Round the front of a robot cart's deck runs a rail whose two upright pegs hold the sterile drape. From the arm's vertical axis, the pegs stand 36 mm forward and 168 mm to each side; each is 22 mm across, with an M6 thread in its foot. Two steel pillars under the deck offer M5 threads 76 mm forward and 148 mm to each side, 3 mm below the deck's surface. At the nose, the flat deck between the arm's round shroud, 118 mm in radius, and the deck's rounded edge ends about 142 mm from the axis. A pull of 100 N upward on a peg must do no harm, nor may years of disinfectant. The maker needs 300 a year.

The rail is a flat curve, so it is cut by laser from 6 mm plate, in 316 stainless for the disinfectant, and polished.

An 18 mm wide band follows a smooth line through both peg and pillar positions. At the nose it lies between 124 and 142 mm from the axis: 6 mm clear of the shroud and still on the flat deck. Each end widens to a 28 mm disc under its peg.

The pegs are screwed from below with countersunk M6, since the rail lies flat on the deck. The M5 screws into the pillars are countersunk from above, so nothing catches the drape.

A peg stands 45 mm beyond its pillar. A pull of 100 N bends the rail there with 4.5 N·m. Even if the countersink's full 11.3 mm is taken off the width, 6.7 × 6² / 6 = 40 mm³ remain: 111 MPa, against a yield of about 205.

The part in build123d (millimetres):

```python
"""Collar."""

from collections import namedtuple
from functools import cache
from build123d import *

CLEAR = {2: 2.4, 2.5: 2.9, 3: 3.4, 4: 4.5, 5: 5.5, 6: 6.6, 8: 9, 10: 11, 12: 13.5}
POINT = 0.3  # height of a 118 degree drill point, in diameters
Drilling = namedtuple("Drilling", "place d depth tap thread flat sink ream pitch", defaults=(0, 0, False, 0, False, 0))


def reversed_at(places, depth):
    """The same holes, seen from the face that lies so much deeper."""
    return [place * Pos(0, 0, -depth) * Rot(180, 0, 0) for place in places]


def plain(places, d, depth, **more):
    return [Drilling(place, d, depth, **more) for place in places]


def countersunk(places, size, depth):
    return plain(places, CLEAR[size], depth, sink=round(2.24 * size + 0.1, 1))


@cache
def drill_body(d, depth, tap, thread, flat, sink):
    mouth = [(tap / 2, 0), (tap / 2, -thread), (d / 2, -thread)] if tap else [(sink / 2, 0), (d / 2, (d - sink) / 2)] if sink else [(d / 2, 0)]
    foot = [(d / 2, -depth)] * (depth > thread) + [(0, -depth - (0 if flat else POINT * d))]
    return Solid.revolve(Face(Wire.make_polygon([(r, 0, z) for r, z in [(0, 1), (mouth[0][0], 1), *mouth[not sink:], *foot]])), 360, Axis.Z)


def drill(holes):
    """Cuts the holes in the part that is being built."""
    add([h.place * drill_body(*h[1:7]) for h in holes], mode=Mode.SUBTRACT)


COLLAR_POSTS = [(76, y * 148) for y in (-1, 1)]
COLLAR_WIDE, COLLAR_THICK, COLLAR_PEGS = 18, 6, [(36, y * 168) for y in (-1, 1)]


def collar_outline():
    half = [(133, 0), (129, 60), (111, 112), (76, 148), COLLAR_PEGS[1]]
    with BuildSketch() as outline:
        with BuildLine() as line:
            Spline([(x, -y) for x, y in half[:0:-1]] + half)
        trace(line.line, COLLAR_WIDE)
        with Locations(*COLLAR_PEGS):
            Circle(14)
    return outline.sketch


def collar_holes():
    return countersunk([Pos(x, y, COLLAR_THICK) for x, y in COLLAR_POSTS], 5, COLLAR_THICK + 1) + countersunk(reversed_at([Pos(x, y) for x, y in COLLAR_PEGS], 0), 6, COLLAR_THICK + 1)


@cache
def make_collar():
    with BuildPart() as collar:
        extrude(collar_outline(), COLLAR_THICK)
        drill(collar_holes())
    return collar.part


result = make_collar()
```
